In a camera gimbal, a cross tube carries the yoke that holds the camera. The tube lies in a half-round saddle on the roll motor, and this part closes the saddle from the front. The tube measures 25 mm outside with a 1 mm wall, and its axis is the datum. The saddle is 34 mm long; its flat face lies 0.5 mm behind the axis and has four M4 threads, 17.5 mm above and below the axis and 11 mm to each side of the middle. The yoke's arms are bonded to the tube's ends, so the tube can only come out forwards, and it must do so for service. Yoke and camera twist the tube with up to 14 N m in a 2 g bounce, and friction should hold this. The shop makes 60 a year for outdoor work.

Because the tube cannot be drawn out endways, the clamp has to open, and this is its loose half: a 6061 block milled with a 25 mm half-round bed along the saddle's full 34 mm, which spreads the grip on a thin tube.

The flats stop 0.5 mm short of the tube's axis. With the saddle's own 0.5 mm that leaves a 1 mm gap, so the screws squeeze the tube and not the two blocks.

Taking friction as 0.15, 14 N m on a 25 mm tube needs 14 / (0.15 x 0.025) = 3.7 kN, or 0.93 kN from each M4 screw. That is an easy load for them.

The ears reach 22 mm from the axis, which covers the screws at 17.5 mm. The heads sit in flat seats 7.5 mm ahead of the axis. Over the tube the front slopes in to a 3 mm crown, which saves weight on a part that rolls with the camera.

CAD program (build123d, mm):

```python
"""Roll cap. Its origin is on the roll motor's output face, 57 mm behind the tube's axis. X points up, Y runs along the tube and Z points backward."""

import math
from build123d import *

BOLT_HOLE = 8.4
ROLL_FACE = 139
YOKE_V = 82
YOKE_TUBE = (25, 1)
YOKE_H = 34
PITCH = {2: 0.4, 2.5: 0.45, 3: 0.5, 4: 0.7, 5: 0.8, 6: 1, 8: 1.25}
CLEAR = {2.5: 2.9, 3: 3.4, 4: 4.5, 5: 5.5, 6: 6.6, 8: BOLT_HOLE}
UP = (0, 0, 1)
CUT = Mode.SUBTRACT
HANGING = (Align.CENTER, Align.CENTER, Align.MAX)
HOLE_TABLE = []  # for the machinist: kind, spots, way, size and depth of each hole


def level(points, z):
    return [(p[0], p[1], z) for p in points]


def outline(points):
    """A face from its corners, (x, y) or (x, y, radius)."""
    corners = []
    for before, point, after in zip(points[-1:] + points[:-1], points, points[1:] + points[:1]):
        p = Vector(*point[:2])
        a, b = (Vector(*before[:2]) - p).normalized(), (Vector(*after[:2]) - p).normalized()
        half, r = math.radians(a.get_angle(b)) / 2, point[2] if len(point) > 2 else 0
        corners.append((p + a * (r / math.tan(half)), p + (a + b).normalized() * (r / math.sin(half) - r), p + b * (r / math.tan(half))) if r else (p,))
    edges = []
    for corner, after in zip(corners, corners[1:] + corners[:1]):
        if len(corner) == 3:
            edges.append(Edge.make_three_point_arc(*corner))
        if (after[0] - corner[-1]).length > 1e-6:
            edges.append(Edge.make_line(corner[-1], after[0]))
    face = Face(Wire(edges))
    return face if face.normal_at().Z > 0 else -face


def about(size, middle=0):
    return middle - size / 2, middle + size / 2


def slab(face, span, plane=Plane.XY, mode=Mode.ADD):
    """Extrudes a face between two heights over a plane. Plane.YZ runs along x, Plane.ZX along y."""
    extrude(plane.offset(span[0]) * face, amount=span[1] - span[0], dir=plane.z_dir, mode=mode)


def mouths(spots, way):
    return Locations(*(Plane(spot, z_dir=-Vector(way)).location for spot in spots))


def hole(kind, spots, way, size, depth, d, mouth=0):
    """Cuts holes of diameter d, with a 90 degree mouth if given, and enters them in the hole table."""
    HOLE_TABLE.append((kind, spots, way, size, depth))
    with mouths(spots, way):
        Cylinder(d / 2, depth, align=HANGING, mode=CUT)
        if mouth:
            Cone(d / 2, mouth / 2, (mouth - d) / 2, align=HANGING, mode=CUT)
        if kind == "tap":
            Cylinder(tap_drill(size) / 2, depth + 2 * PITCH[size], align=HANGING, mode=CUT)


def tap_drill(m):
    return round((m - PITCH[m]) * 20) / 20


def drill(spots, way, d, depth):
    hole("drill", spots, way, d, depth, d)


ROLL_TUBE = YOKE_V - ROLL_FACE
ROLL_EARS = [(x, y) for x in (-17.5, 17.5) for y in (-11, 11)]
ROLL_CAP_GAP, ROLL_CAP_SEAT, ROLL_EAR = 1, 7.5, 22


def tube_bed():
    with Locations((0, 0, ROLL_TUBE)):
        Cylinder(YOKE_TUBE[0] / 2, YOKE_H, rotation=(90, 0, 0), mode=CUT)


side = [(ROLL_TUBE - ROLL_CAP_GAP / 2, ROLL_EAR, 0), (ROLL_TUBE - ROLL_CAP_SEAT - 1, ROLL_EAR, 1), (ROLL_TUBE - 15.5, 5, 12)]
with BuildPart() as cap:
    slab(outline([*side, *[(z, -x, r) for z, x, r in side[::-1]]]), about(YOKE_H), Plane.ZX)
    tube_bed()
    drill(level(ROLL_EARS, ROLL_TUBE - 13), UP, 7.6, 13 - ROLL_CAP_SEAT)
    drill(level(ROLL_EARS, ROLL_TUBE - ROLL_CAP_SEAT), UP, CLEAR[4], ROLL_CAP_SEAT)

result = cap.part
```
